Each arm of a four-rotor aircraft is a 16 mm tube, held near its inner end between two plates 26 mm apart. This piece is the lower seat. The datum lies on the lower plate's top face, under the tube's axis, with x outward; the axis is at z = 13 and the tube begins at x = −6. Through the 1.5 mm plate come M3 × 6 screws at (−13, 0) and (9, ±8.6), and an M3 × 8 at (0, 0) whose tip must enter a notch in the tube's 0.8 mm wall. Two M2.5 screws at (3.5, ±10.2) pass upward into a matching upper seat, whose lower face is at z = 13.3.

Full thrust presses the tube's end down with about 310 N, and 1 N m tries to twist it. Motor leads leave the tube's open end through a nylon bush of 10 mm bore, which also covers the tip of the M3 × 8; its rim reaches inward to x = −7.5 and down to z = 5.2. Production is 1,600 a year.

The seat must be stiff and true, and hold threads, so it is milled from a 6061 block. Its bore is 16.1 mm, a slip fit for the tube, with a lead-in at the outer end. The block is 12.7 mm high. That leaves 0.6 mm to the upper seat, which the M2.5 screws can close until the tube is gripped. Over the seat's 200 mm² in plan, 310 N is only about 1.6 MPa.

Full height is needed only at those screws, over 6 mm of length. The flanks drop to 8 mm, enough to cover the blind M3 threads. Inward, a tongue 4.6 mm high passes under the tube, whose underside is at 5.0, and leaves the leads free. A 6 mm screw engages 4.5 mm of it.

The middle thread goes right through to the bore. The 8 mm screw there ends at z = 6.5, 0.7 mm inside the tube wall, where the bush keeps the leads off it.

The model, in FreeCAD:

```python
"""Inner clamp half."""

import math
import FreeCAD as App
import Part
from FreeCAD import Vector

SIDES = (-1, 1)
PLATE_GAP = 26
M2_5 = 2.5
M3 = 3
M4 = 4
TAP_DRILL = {M2_5: 2.05, M3: 2.5, M4: 3.3}
M2_5_CLEAR = 2.7
TUBE_D = 16
SOCKET_D = TUBE_D + 0.1  # a slip fit on drawn tube, which the pinch screws close
INNER_AT = 67
CLAMP_SCREWS = [(54, 0), (76, -8.6), (76, 8.6)]
CLAMP_SPLIT = 0.6  # gap left between half and cap for the pinch screws to close
CLAMP_H = (PLATE_GAP - CLAMP_SPLIT) / 2
CLAMP_HALF, CLAMP_CORNER, CLAMP_MOUTH = 12.5, 1.5, (0.6, 0.9)  # the mouth's lead-in: across, along
INNER_CLAMP = [(50, 3.2), (69, CLAMP_HALF), (72, CLAMP_HALF), (79, 11)]  # half of the plan
TONGUE_END, TONGUE_T = 63.5, 4.6
EAR_L, FLANK_H = 6, 8  # the inner clamp has its full height only at the pinch screws
CLAMP_THREAD, CLAMP_DRILL = 5.6, 6.6
PINCH_AT, PINCH_Y, PINCH_THREAD, PINCH_DRILL = 70.5, 10.2, 6.5, 8  # beside the tube, from underneath


def rounded_outline(corners):
    """A face through corners (x, y, radius)."""
    arcs = []
    for before, (x, y, radius), after in zip(corners[-1:] + corners, corners, corners[1:] + corners[:1]):
        corner = Vector(x, y, 0)
        back, ahead = ((Vector(p[0], p[1], 0) - corner).normalize() for p in (before, after))
        half = back.getAngle(ahead) / 2
        leg, inset = radius / math.tan(half), radius / math.sin(half) - radius
        arcs.append((corner + back * leg, corner + (back + ahead).normalize() * inset, corner + ahead * leg))
    edges = []
    for arc, following in zip(arcs, arcs[1:] + arcs[:1]):
        edges.append(Part.Arc(*arc).toShape())
        edges.append(Part.makeLine(arc[2], following[0]))
    return Part.Face(Part.Wire(edges))


def drill_point(d):
    """Height of a 140 degree drill's cone."""
    return d / 2 * math.tan(math.radians(20))


def tapped_hole(d, thread, drilled):
    """The room of a blind tapped hole, from z = 0 upward."""
    r = TAP_DRILL[d] / 2
    hole = Part.makeCylinder(d / 2, thread)
    drill = Part.makeCylinder(r, drilled - thread, Vector(0, 0, thread))
    tip = Part.makeCone(r, 0, drill_point(2 * r), Vector(0, 0, drilled))
    return hole.multiFuse([drill, tip]).removeSplitter()


TONGUE_X, INNER_END, INNER_PINCH_X = TONGUE_END - INNER_AT, INNER_CLAMP[-1][0] - INNER_AT, PINCH_AT - INNER_AT
CLAMP_HOLES = [(u - INNER_AT, v) for u, v in CLAMP_SCREWS]


def inner_clamp_plan():
    side = [(u - INNER_AT, v, CLAMP_CORNER) for u, v in INNER_CLAMP]
    return rounded_outline([(x, -y, r) for x, y, r in side] + side[::-1])


def clamp_block(plan, mouths, pinch_x, tapped):
    """Seat, lead-ins, middle thread and pinch holes."""
    across, along = CLAMP_MOUTH
    block = plan.extrude(Vector(0, 0, CLAMP_H))
    block = block.cut(Part.makeCylinder(SOCKET_D / 2, 4 * TUBE_D, Vector(-2 * TUBE_D, 0, PLATE_GAP / 2), Vector(1, 0, 0)))
    for x in mouths:
        inward = Vector(-math.copysign(1, x), 0, 0)
        block = block.cut(Part.makeCone(SOCKET_D / 2 + across, SOCKET_D / 2 - across, 2 * along, Vector(x, 0, PLATE_GAP / 2), inward))
    block = block.cut(Part.makeCylinder(M3 / 2, CLAMP_H))
    for side in SIDES:
        if tapped:
            hole = tapped_hole(M2_5, PINCH_THREAD, PINCH_DRILL)
            hole.Placement = App.Placement(Vector(pinch_x, side * PINCH_Y, CLAMP_H), App.Rotation(Vector(1, 0, 0), 180))
        else:
            hole = Part.makeCylinder(M2_5_CLEAR / 2, CLAMP_H, Vector(pinch_x, side * PINCH_Y, 0))
        block = block.cut(hole)
    return block


tapped = False

clamp = clamp_block(inner_clamp_plan(), [INNER_END], INNER_PINCH_X, tapped)
clamp = clamp.cut(Part.makeBox(TUBE_D, 2 * TUBE_D, CLAMP_H, Vector(TONGUE_X - TUBE_D, -TUBE_D, TONGUE_T)))
for side in SIDES:
    x = INNER_PINCH_X + side * (EAR_L + TUBE_D) / 2
    clamp = clamp.cut(Part.makeBox(TUBE_D, 2 * TUBE_D, CLAMP_H, Vector(x - TUBE_D / 2, -TUBE_D, FLANK_H)))
for x, y in CLAMP_HOLES:
    clamp = clamp.cut(tapped_hole(M3, CLAMP_THREAD, CLAMP_DRILL).translated(Vector(x, y, 0)))

result = clamp.removeSplitter()
Part.show(result)
```
